In a robot's wrist, this hollow carrier holds a 20 mm gear shaft in two 20 x 42 x 12 ball bearings, 40 mm apart between centres. It enters from outside through a 62 mm bore in a housing wall that lies 75 to 92 mm from the wrist centre. At one of its two places it is also the pivot of the swinging housing: a 60 x 78 x 10 bearing sits on it from 54.5 to 64.5 mm and a 60 x 80 x 7 lip seal from 65 to 72 mm, and both must slide over it. The load there is up to 15 kN. A fixed collar of 44 mm diameter stands 62 mm to one side of its axis, on the wall's outer face, and gears of 66 mm diameter, one of them on the carried shaft, turn from 102 mm outwards. At the place that is not the pivot, the housing's side wall stands 38 mm from the axis on the side away from the collar. Grease reaches the gears on both sides through the carrier and its two open bearings, but must not leak out between the carrier and the wall. 600 a year cover both places.

The part is pivot and bearing housing in one, so its inside and outside must run true to each other. It is turned from 42CrMo4 bar, and the 60 mm journal is ground.

The bending load is small: 15,000 N x 15.5 mm on a 60 mm tube with a 36 mm bore gives about 13 MPa. Wear decides instead, so the seal's track is hardened. The journal beside it is 0.04 mm under size, and a long cone at its end leads the bearing and the seal's lip on.

Each end is bored for one of the small bearings, with a 36 mm shoulder between them. The spigot fills the 62 mm bore and has an O-ring groove.

A 100 mm flange, 8 mm thick, takes two M6 screws. It is cut to 66 mm across flats: a full round would hit the neighbouring collar, and the flat clears it by 7 mm. The other flat clears the housing's side wall by 5 mm.

The part in OpenSCAD (millimetres):

```openscad
// Trunnion.

$fn = 192;

FIT = 0.04;
PILOT = 0.12;  // off a large spigot in a milled bore
SNUG = 0.01;  // off the bore or onto the shaft where a ring or hub is pressed
EDGE = 0.5;  // lead-in chamfer of turned pieces
CLEARANCE = 6.6;  // M6
TRUNNION_SEAL = 60;
GLAND_DEPTH = 2.4;
GLAND_WIDTH = 4.15;
TRUNNION_BORE = 62;
TRUNNION_FLATS = 66;
TRUNNION_START = 48;
TRUNNION_END = 100;
TRUNNION_FLANGE = 100;
TRUNNION_CONE = [1.5, 4];  // its cone leads the seal's lip on
TRUNNION_BOLTS = [[0, 41], [0, -41]];
GRIP = 8;  // what the screw clamps
eps = 0.01;

seat = (TRUNNION_SEAL - FIT) / 2;
seal = TRUNNION_SEAL / 2;
spigot = (TRUNNION_BORE - PILOT) / 2;
gland = TRUNNION_BORE / 2 - GLAND_DEPTH;
flange = TRUNNION_FLANGE / 2;
flange_z = TRUNNION_END - GRIP;
bore = (42 - SNUG) / 2;
waist = 36 / 2;

// The outside and the inside as points (r, z), with lead-in chamfers; grooves and screw holes keep sharp edges.
outside = [
    [seat - TRUNNION_CONE[0], TRUNNION_START],
    [seat, TRUNNION_START + TRUNNION_CONE[1]],
    [seat, 65],
    [seal, 65],
    [seal, 73],
    [spigot - 0.3, 73],
    [spigot, 73.5],
    [spigot, 80],
    [gland, 80],
    [gland, 80 + GLAND_WIDTH],
    [spigot, 80 + GLAND_WIDTH],
    [spigot, flange_z],
    [flange - EDGE, flange_z],
    [flange, flange_z + EDGE],
    [flange, TRUNNION_END - EDGE],
    [flange - EDGE, TRUNNION_END]
];

inside = [
    [bore + EDGE, TRUNNION_END],
    [bore, TRUNNION_END - EDGE],
    [bore, 88],
    [waist + EDGE, 88],
    [waist, 88 - EDGE],
    [waist, 60 + EDGE],
    [waist + EDGE, 60],
    [bore, 60],
    [bore, TRUNNION_START + EDGE],
    [bore + EDGE, TRUNNION_START]
];

module brick(a, b, z0, z1) {
    translate([-a / 2, -b / 2, z0])
        cube([a, b, z1 - z0]);
}

// The clearance holes of a screwed joint.
module bolt_holes() {
    for (p = TRUNNION_BOLTS)
        translate([p[0], p[1], flange_z - eps])
            cylinder(d = CLEARANCE, h = GRIP + 2 * eps);
}

difference() {
    intersection() {
        rotate_extrude()
            polygon(concat(outside, inside));
        brick(TRUNNION_FLATS, 2 * TRUNNION_FLATS, TRUNNION_START - 1, TRUNNION_END + 1);
    }
    bolt_holes();
}
```
